- Carries the felt filter of a desk vacuum, keeps crumbs from flying straight into it, and comes out by hand for cleaning.
- Datum: the felt's underside, z = 0, on the axis.
- The felt is a polypropylene nonwoven, 0.5 mm thick, fixed on top of this part. Its rim presses on a ring of radius 23.4 to 24.6 at z = 0.4.
- Round it: a collar of radius 26. A bead narrows it to 25.5 between z = −2.0 and −2.5, with ramps from −1.5 and down to −3.5.
- Below: a chimney of 12 mm bore ends at z = −5 and blows up crumbs of up to 3 mm with 0.8 l/s of air. The cup has free depth to z = −11.
- Suction pushes the filter upward, by about 0.2 N.
- Taken out with two fingers, many times. Dry dust.
- 50,000 a year.

Repeated flexing and a felt of polypropylene both point to PP: it bends without cracking and welds to the felt by ultrasound. I mould it, parted at the crest of the barbs.

A ring of 50.2 mm outside and 47.2 inside presses the felt's rim on its seat. In the middle a closed disc of 14 mm covers the 12 mm chimney and throws the crumbs aside. It is 1 mm thick, which leaves 4.0 mm above the chimney for a 3 mm crumb.

Two tabs, 8 mm wide, hang to z = −6.5 for the fingers. Each carries a barb to radius 25.95, which catches the bead by 0.45 mm. The barb's lower face slopes at 45°, so a pinch and a pull bring it out. The ring has 0.4 mm a side inside the bead, room to bulge while the barbs pass. The 3 mm bar that carries the disc runs across the line between the tabs, so it does not prop them apart.

The part in build123d (millimetres):

```python
"""Filter frame. Its closed middle stands over the chimney and throws the crumbs aside; pinching its two tabs frees it"""

import math
from build123d import *

DRAFT = 1
PLAY = 0.2
SLIP = 0.05
FILTER_R = 26
FILTER_SEAT = 2.6
BEAD, BEAD_Z = 0.5, 1.5  # snap bead in the collar, and where its ramp begins under the felt
FRAME_H, FRAME_T, DEFLECTOR_D, BAR_W, TAB_W, TAB_H, BARB_LEAD = 2.9, 1, 14, 3, 8, 6.5, 0.8
FRAME_PLAY = 0.4  # inside the bead: room for the frame's ring to bulge while its barbs pass
FRAME_R = FILTER_R - BEAD - FRAME_PLAY


def lean(height, angle=DRAFT):
    """How far a drafted wall of that height leans."""
    return height * math.tan(math.radians(angle))


barb, rim, bore = FILTER_R - SLIP, FRAME_R, FILTER_R - FILTER_SEAT + PLAY
span = math.degrees(TAB_W / rim)
with BuildPart() as frame:
    with BuildSketch():
        Circle(rim)
        Circle(bore, mode=Mode.SUBTRACT)
    extrude(amount=-FRAME_H)
    with BuildSketch():
        Circle(DEFLECTOR_D / 2)
        Rectangle(rim + bore, BAR_W)
    extrude(amount=-FRAME_T)
    for angle in (90, 270):
        with BuildSketch(Plane.XZ.rotated((0, 0, angle - span / 2))):
            Polygon((bore, 0), (rim, 0), (barb, -BARB_LEAD), (barb, -BEAD_Z - SLIP), (rim, rim - FILTER_R - BEAD_Z), (rim, -FRAME_H),
                    (rim - lean(TAB_H), -TAB_H), (bore + lean(TAB_H), -TAB_H), (bore, -FRAME_H), align=None)
        revolve(axis=Axis.Z, revolution_arc=span)

result = frame.part
```
